A tablet lies on a cradle plate that leans 12°, and a robot taps it. We need a holder for the middle of each of the four sides.

Datum: the plate's underside and its edge. The plate is 10 mm thick. The tablet rests on it, is 9 mm thick and overhangs the edge by 13 mm. Each plate edge has an M4 thread, 12 mm deep, 5 mm above the datum.

The glass shows its picture from 18 mm inside the tablet's edge; nothing may cover that. On one side a charging plug starts 37.5 mm from the middle.

Tablet and swipes push outward with up to 10 N. Taps press only above the plate. The tablet must come out with a hand key. Yearly need: 40; indoors.

Forty clips a year do not pay for a mould, so they are printed in PETG. They are printed lying on their side, so that the layers run round the hook and a pull on it does not peel them apart.

The clip is 22 mm wide and clears the charging plug by 26.5 mm. A 10 mm high foot fills the space under the tablet's overhang. Outside it a 4.5 mm wall rises along the tablet's edge. With 10 N at half the tablet's height, the wall sees 10 × 4.5 / (22 × 4.5² / 6) = 0.6 MPa.

A lip reaches 2 mm over the glass, far short of the picture. The hook has 0.5 mm of play: it is 9.5 mm high for a 9 mm tablet, and its wall stands 0.5 mm off the tablet's edge. Without play, a clip printed 0.2 mm tight would not go on, or its screw would squeeze the tablet. A 4.5 mm hole takes an M4 × 20 screw, with its head sunk 8 mm. That leaves 10 mm of plastic under the head and 10 mm of thread in the plate.

CAD program (CadQuery, mm):

```python
"""Tablet clip."""

import cadquery as cq

TABLET = (270, 180, 9)
CRADLE = (244, 154, 10)
CLIP_W = 22
CLIP_WALL = 5
CLIP_LIP = 2
CLIP_PLAY = 0.5  # over the tablet, and between its edge and the wall, which keeps 4.5

CLIP_REACH = (TABLET[0] - CRADLE[0]) / 2

base, top, back = CRADLE[2], CRADLE[2] + TABLET[2] + CLIP_PLAY, -CLIP_REACH - CLIP_WALL
face = -CLIP_REACH - CLIP_PLAY

clip = (
    cq.Workplane("YZ")
    .polyline([
        (0, 0),
        (0, base),
        (face, base),
        (face, top),
        (CLIP_LIP - CLIP_REACH, top),
        (CLIP_LIP - CLIP_REACH, top + CLIP_LIP),
        (back + 2, top + CLIP_LIP),
        (back, top),
        (back, 0),
    ])
    .close()
    .extrude(CLIP_W / 2, both=True)
    .copyWorkplane(cq.Workplane("XZ", origin=(0, back, 0)))
    .pushPoints([(0, CRADLE[2] / 2)])
    .cboreHole(4.5, 7.6, 8)
)

result = clip
```
